The operator of a stand-on mower stands on a sheet-steel platform that hinges at its front edge on a fixed 20 mm axle between two side plates, 680 mm apart inside; this part joins the platform's flat underside to that axle, through two nylon bushes of 25 mm outside diameter and 25 mm length with 3 mm flanges. A switch on one side only, 190 mm behind the axle, must close after 2 mm of travel wherever the operator stands, although the spring on that side resists with about 15 Nm, and a 1,000 N operator may stand on one side with the load 141 mm behind the axle. An upright plate stands 26 mm ahead of the axle's centre; the place is wet and gritty, and 1,500 are made a year.

A foot on the far side has to press the switch too, so the hinge must carry torque across the whole width. Two short hinge pieces would leave that to the thin platform. I use one tube, 35 mm outside with a 6 mm wall, welded under the platform's front edge.

Its polar moment is 120,000 mm⁴. Turning the far side against 15 Nm twists it by about 0.001 rad over its length, which costs the switch 0.2 mm of its 2 mm. If all of the operator's 141 Nm went through it, the reamed ends would see about 23 MPa in shear, so S355 has ample reserve.

The tube is sawn to 673 mm. With two 3 mm flanges that leaves 1 mm of end play between the side plates. After welding, both ends are reamed to 25 mm, 28 mm deep, so that heat can't spoil the bush seats. These are masked when the platform is powder-coated.

The part in CadQuery (millimetres):

```python
"""Platform tube."""

import cadquery as cq

FRAME_Y = 340
LIFT_TUBE = (35, 6)
LIFT_BUSH = (25, 25)

section = LIFT_TUBE
length = 2 * FRAME_Y - 7
bush = LIFT_BUSH

result = (
    cq.Workplane("XY")
    .circle(section[0] / 2)
    .circle(section[0] / 2 - section[1])
    .extrude(length)
    .faces("<Z")
    .workplane(origin=(0, 0, 0))
    .hole(bush[0], bush[1] + 3)
    .faces(">Z")
    .workplane(origin=(0, 0, length))
    .hole(bush[0], bush[1] + 3)
)
```
